- Loose, see-through cover for a 35 mm culture dish; 1,000,000 a year.
- Datum: the dish's flat rim, 28.7 to 31.3 mm diameter.
- Below the rim, the dish's collar widens to 31.6 mm at 5 mm down. There a grip ring 35 mm across begins; on one side a gate flat, about 7 mm wide, cuts it back to 17.2 mm from the axis. Fingers closing on the ring should not catch the lid.
- Incubator gas must pass all round at any rotation, while falling dust stays out.
- Comes off with less than 0.1 N.
- Another dish stands on top and must not slide off. Its foot is 31.5 mm outside and 0.6 mm wide; outside the foot, its underside is 0.7 mm higher.
- Four filled dishes above weigh 0.25 N in all.
- Humid air at 37 °C, 4 to 50 °C at the limits; wiped with 70% ethanol.

Gas and dust settle the inside. Three lugs 0.6 mm high rest on the rim and hold the ceiling off it. The skirt hangs 4.5 mm below the rim and stops 0.5 mm above the grip ring, so air must climb before it enters.

At 34.2 mm outside, the centred lid stays 0.4 mm inside the ring's edge. A 0.7 mm skirt leaves 32.8 mm inside, and the narrowest gap to the collar is about 0.5 mm a side. Pushed fully aside, the lid overhangs the ring by 0.1 mm, which I accept for the airflow. At the gate flat it is worse: the centred lid is only 0.1 mm inside, and pushed that way it overhangs by 0.4 mm. Fingers can catch it there, so the lid must shrink to 33.7 mm outside, with the skirt still 0.7 mm thick. The narrowest gap is then about 0.27 mm a side, and the lid pushed fully aside reaches 16.85 + 0.27 = 17.12 mm from the axis, 0.08 mm inside the flat. That gap still has an area of about 26 mm², through which carbon dioxide evens out in about a minute. The raised rim on top must thin from 0.9 to 0.65 mm, so that the next dish's foot still fits.

A raised rim on top, 0.5 mm high, surrounds the next dish's foot with 0.25 mm a side and stays 0.2 mm below its heel. The foot bears close to the skirt, which stiffens the 0.9 mm top between the lugs, and the load is only 0.25 N.

It is injection moulded in clear medical polystyrene, parted and gated at the skirt's edge to keep the top clear. It weighs 0.013 N; condensation may make it cling.

The part in FreeCAD (millimetres):

```python
"""Lid, as worn: z = 0 is the skirt's lower edge, and the dish's rim lies at z = 4.5."""

from math import radians, tan

import FreeCAD as App
import Part
from FreeCAD import Vector

DRAFT = 1
SLOPE = tan(radians(DRAFT))
FINE_R = 0.1
EDGE_R = 0.25
FOOT_DRAFT = 10
LID_D, LID_H = 34.2, 6.5
SKIRT_T = 0.7
STEP_Z, STEP_W, STEP_H = 3, 0.15, 0.45
STACK_RIM_W, STACK_RIM_H = 0.9, 0.5
TOP_T = 0.9
LUGS, LUG_START = 3, -62
LUG_W, LUG_R, LUG_INNER_D = 0.7, 0.2, 27.6
VENT_GAP = 0.6  # height of the lugs; the closed skirt ends 0.5 above the ring
CEILING_Z = LID_H - STACK_RIM_H - TOP_T


def corners(shape, *points):
    """The circular edges of a turned shape that lie at the given (r, z)."""
    return [e for e in shape.Edges if isinstance(e.Curve, Part.Circle)
            and any(abs(e.Curve.Radius - r) < 1e-4 and abs(e.Curve.Center.z - z) < 1e-4
                    for r, z in points)]


def lug_section(z, inset):
    """Outline of a lug along +x, round at its inner end."""
    x = (LUG_INNER_D + LUG_W) / 2
    r = LUG_W / 2 - inset
    sides = Part.makePolygon([Vector(x, -r, z), Vector(lug_end, -r, z),
                              Vector(lug_end, r, z), Vector(x, r, z)])
    tip = Part.Arc(Vector(x, r, z), Vector(x - r, 0, z), Vector(x, -r, z)).toShape()
    return Part.Wire(sides.Edges + [tip])


mouth_r = LID_D / 2 - SKIRT_T
step_r = mouth_r - STEP_Z * SLOPE
ceiling_r = mouth_r - STEP_W - (CEILING_Z - STEP_H) * SLOPE
top_r = LID_D / 2 - LID_H * SLOPE
top_z = LID_H - STACK_RIM_H
ceiling_corner = (ceiling_r, CEILING_Z)
rim_outer, rim_inner = (top_r, LID_H), (top_r - STACK_RIM_W, LID_H)
rim_root = (top_r - STACK_RIM_W - STACK_RIM_H * tan(radians(FOOT_DRAFT)), top_z)
section = [
    (0, CEILING_Z), ceiling_corner, (step_r - STEP_W, STEP_Z + STEP_H), (step_r, STEP_Z), (mouth_r, 0),
    (LID_D / 2, 0), rim_outer, rim_inner, rim_root, (0, top_z)]
profile = Part.makePolygon([Vector(r, 0, z) for r, z in section + section[:1]])
lid = Part.Face(profile).revolve(Vector(0, 0, 0), Vector(0, 0, 1), 360)
lid = lid.makeFillet(EDGE_R, corners(lid, rim_outer, rim_inner, ceiling_corner))
lid = lid.makeFillet(FINE_R, corners(lid, rim_root))

# Vent lugs: they run out into the skirt and land on the base's rim.
lug_end = ceiling_r + SKIRT_T
sole_z = CEILING_Z - VENT_GAP
lug = Part.makeLoft([lug_section(CEILING_Z, 0),
                     lug_section(sole_z, VENT_GAP * tan(radians(FOOT_DRAFT)))], True, True)
lugs = [lug.rotated(Vector(0, 0, 0), Vector(0, 0, 1), LUG_START + i * 360 / LUGS)
        for i in range(LUGS)]
lid = lid.fuse(lugs).removeSplitter()
sole_edges = [e for e in lid.Edges
              if isinstance(e.Curve, Part.Line) and abs(e.CenterOfMass.z - sole_z) < 1e-4]
lid = lid.makeFillet(LUG_R, sole_edges)

result = lid
Part.show(result)
```
